In a hanging balance this part links the load hook to the spring and carries the pointer. Datum: the spring's axis at the inner face of the case floor, which is 0.8 mm thick; positions at zero load.

- Spring: an end turn of 3 mm wire, centred 100.5 mm up, bears 6.8 mm behind the axis and 5.6 mm in front, where its cut end dips up into the coil and must be caught.
- Floor: a slit 2.6 mm wide runs from the front to 5.6 mm behind the axis; its front part, as far as 10.5 mm in front of the axis, is widened to 5.8 mm to let the pointer's leg through.
- Scale plate: its back is 14.2 mm in front.
- Pointer: its leg is 1 mm thick and ends 88 mm up; the back of the leg is 11.3 mm in front; a hole in the leg, 2.2 by 5.4 mm, is centred 92.2 mm up. The leg slides 1.2 mm either way, then is fixed.
- Hook: 5.6 mm wire, eye 7.4 mm inside.
- Travel is stopped by the floor 96.5 mm down and 1.5 mm up.
- Pull 735 N, of which the lower stop takes 232 N.
- 50,000 a year.

I make this a single flat blank standing edge-on in the slit: 2 mm S355, pierced, blanked, blackened and oiled. Stops, guide and fastenings are then all outline, and cost nothing extra per piece.

The bar is 19 mm wide. Its front edge runs 0.4 mm behind the plate, and the slit guides its sides with 0.3 mm each.

At the top, a T lies in the spring's end turn with an arm on each side of the axis, and the wire's cut end snaps behind the front one. Below it, a shoulder 2.1 mm high lands on the floor after 96.5 mm. With 232 N at a lever of 1.3 mm, its root sees about 200 MPa, against a yield of 355. The rear of the eye forms the upper stop.

The hook's eye has a 10 mm hole with 4 mm of steel round it: 46 MPa on average at 735 N, though several times that at the hole's edge. It still fits inside the hook's 7.4 mm eye. A tang 3 mm high goes through the pointer's leg and is staked over it.

CAD program (OpenSCAD, mm):

```openscad
// Runner. The origin is the middle of the scale plate's front face, 15 mm in front of the brief's datum and 81.2 mm above it; y runs to the back, z up.

$fn = 96;
eps = 0.01;

plate_t = 0.8;
scale_l = 94;
wire_d = 3;
coil_r = 10;
// each end cones in by three half turns, bent tighter only as the load's lever shortens
lead_r = 9.8;
cone_r = 8.2;
turn_r = 6.2;
tail_roll = 60;
coil_play = 1;
root_seat = coil_r - 2 * (lead_r - cone_r);  // the two arms pull on the end turn this far from the axis
tail_seat = 2 * turn_r - root_seat;
pointer_y = -0.5;
pointer_t = 1;
pointer_r = 1;
tang = 3;
tang_z = 11;
stake_lip = 0.5;
stake_h = 0.4;
// in the shut case it is slid up or down by so much until it reads zero, and then staked
zero_set = 1.2;
leg_web = 1.5;
jog = 1.2;
leg_back = pointer_y + 2 * pointer_r + pointer_t;
leg_end = tang_z - tang / 2 - zero_set - leg_web;
foot_back = leg_back + jog;
case_t = 0.8;
case_bottom = -82;
axis_y = leg_back + coil_play + wire_d / 2 + coil_r;
flange_lip = 1.5;
runner_t = 2;
strip_r = 0.6;
runner_eye_z = -89.5;
runner_eye_d = 18;
runner_hole = 10;
play = 0.4;
bar_w = 19;
stop_h = 2.1;
stop_l = 2.8;
ramp = 0.9;
head_z = tang_z + tang / 2 + 2 * zero_set + leg_web;  // the runner backs the leg above and below its slot at every setting
// the runner ends in a T, which is tilted into the spring's cone and turned home
arm_h = 2.5;
arm_r = 1.7;
arm_cover = 1.3;
notch_h = 3.4;
notch_play = 0.5;
// past the last tick, and above zero, a shoulder of the runner meets the bottom wall
overtravel = 2.5;
recoil = 1.5;
stroke = scale_l + overtravel;
stop_z = case_bottom + case_t + stroke;
edge_y = plate_t + play;
bar_back = plate_t + play + bar_w;
lower_turn = stop_z + stop_h + notch_h - wire_d / 2;

// Corners [y, z, radius] of a T, t thick, that hangs in the end turn at z and points up (1) or down (-1); the tail's notch reaches to tail_z.
function tee(z, up, t, tail_z) =
    let (
        inset = wire_d / 2 + notch_play,
        seat_z = z + up * wire_d / 2,
        top_z = z + up * (wire_d / 2 + arm_h),
        dip_z = seat_z + up * t * t / (8 * turn_r) * sin(tail_roll),  // the tail bears on the rim of its arm
        root = axis_y + up * (root_seat - inset),
        root_end = axis_y + up * (root_seat + arm_cover),
        tail = axis_y - up * (tail_seat - inset),
        tail_end = axis_y - up * (tail_seat + arm_cover)
    )
    [
        [root, seat_z - up * notch_h, wire_d / 2],
        [root, seat_z, wire_d / 2],
        [root_end, seat_z, strip_r],
        [root_end, top_z, arm_r],
        [tail_end, top_z, arm_r],
        [tail_end, dip_z, strip_r],
        [tail, dip_z, wire_d / 2],
        [tail, tail_z, wire_d / 2]
    ];

function arc(centre, r, from, to) =
    let (n = ceil($fn * abs(to - from) / 360))
    [for (i = [0:n]) let (a = from + (to - from) * i / n) centre + r * [cos(a), sin(a)]];

// Points of the corner p = [y, z, radius] on the way from a to b.
function round_corner(a, p, b) =
    let (
        heading = atan2(p.y - a.y, p.x - a.x),
        turn = (atan2(b.y - p.y, b.x - p.x) - heading + 540) % 360 - 180,
        side = sign(turn),
        inward = heading + turn / 2 + 90 * side,
        centre = [p.x, p.y] + p.z / cos(turn / 2) * [cos(inward), sin(inward)],
        start = heading - 90 * side
    )
    p.z == 0 ? [[p.x, p.y]] : arc(centre, p.z, start, start + turn);

recoil_z = case_bottom - recoil;
notch_z = leg_end - zero_set - play;
eye_r = runner_eye_d / 2;
eye_front = axis_y - eye_r;
eye_back = axis_y + eye_r;
stop_back = bar_back + stop_l;
back = [[eye_back, recoil_z], [bar_back, recoil_z], [bar_back, stop_z], [stop_back, stop_z], [stop_back, stop_z + stop_h]];  // the two stops
head = tee(lower_turn, 1, runner_t, head_z);
front = [[edge_y + ramp, notch_z], [edge_y, notch_z - leg_web], [edge_y, case_bottom - flange_lip], [eye_front, runner_eye_z]];  // the guide edge

corners = [
    [eye_back, runner_eye_z, 0],
    for (p = back) [p.x, p.y, strip_r],
    each head,
    [foot_back, head_z, 0],
    [foot_back, notch_z, play],
    for (p = front) [p.x, p.y, strip_r]
];

// the fillet between the guide edge and the eye's rim
eye = [axis_y, runner_eye_z];
lean = atan2(front[3].y - front[2].y, front[3].x - front[2].x);
rim_a = lean - 90 - acos((strip_r - eye_r * sin(lean)) / (eye_r + strip_r));
neck = eye + (eye_r + strip_r) * [cos(rim_a), sin(rim_a)];
rim = arc(eye, eye_r, rim_a, 0);

outline = [
    for (i = [1:len(corners) - 2]) each round_corner(corners[i - 1], corners[i], corners[i + 1]),
    each arc(neck, strip_r, lean + 90, rim_a + 180),
    for (i = [1:len(rim) - 1]) rim[i]
];

module blade() {
    rotate([90, 0, 90])
        linear_extrude(runner_t, center = true)
            difference() {
                polygon(outline);
                translate(eye) circle(d = runner_hole);
            }
}

// the tang, staked over the pointer's leg
module staked_tang() {
    translate([0, foot_back - pointer_t / 2, tang_z])
        cube([runner_t, pointer_t + 2 * eps, tang], center = true);
    translate([0, foot_back - pointer_t - stake_h / 2, tang_z])
        cube([runner_t + 2 * stake_lip, stake_h, tang + 2 * stake_lip], center = true);
}

module runner() {
    union() {
        blade();
        staked_tang();
    }
}

runner();
```
